A sheet-steel cabinet door, 551 mm wide, turns on an upright 8 mm pin at its head and another at its foot. The 1.2 mm edge folds there need reinforcing from inside. Datum: the pin's axis.

- Full-open, the door leans on the jamb 26 mm from the axis while 250 N pushes its free edge at mid-height, 529 mm away. Each pin then presses with 2.4 kN towards the door's front face.
- Flat room inside the fold: 8.6 mm towards the front, 11 mm towards the back, 19 mm towards the hinge edge, 526 mm towards the free edge, and 6.8 mm high.
- Upright stiffeners, 70 mm wide, are centred 103.5 and 403.5 mm from the axis, beyond that height.
- The door is painted after this part is fixed.
- Two a door, 4,000 a year.

2.4 kN on the 1.2 mm fold alone is 2,400 / (8 x 1.2) = 250 MPa, enough to draw the hole oval. A 4 mm bar brings it to 75 MPa. Towards the front there are 3.8 mm of steel between hole and edge, so tear-out is 2,400 / (2 x 3.8 x 4) = 79 MPa, well within S235.

The length comes from bending. At the jamb the door carries 250 x 0.503 = 126 N·m; 384 mm from the pin this has fallen to 36 N·m. The bar ends there, level with the far stiffener, so the thin fold works alone only where the load is low.

That makes a flat strip of 400 x 18 x 4 mm with 2 mm corner radii and one 8.4 mm hole, 16 mm from the end. It is laser-cut, with no bends, then stitch-welded into the door and powder coated with it.

CAD program (OpenSCAD, mm):

```openscad
// Hinge bar.

$fn = 96;
eps = 0.01;

pin_d = 8;
hinge_t = 4;   // the bars bear the door at its stop; edge and end are measured from the pin's axis
hinge_edge = 8;
hinge_end = 16;
hinge_bar = [400, 18];
corner_r = 2;

module hinge_strip(length, width) {
    difference() {
        linear_extrude(hinge_t)
            offset(r = corner_r)
                offset(delta = -corner_r)
                    translate([hinge_end - length, -hinge_edge])
                        square([length, width]);
        translate([0, 0, -eps])
            cylinder(d = pin_d + 0.4, h = hinge_t + 2 * eps);
    }
}

hinge_strip(hinge_bar[0], hinge_bar[1]);
```
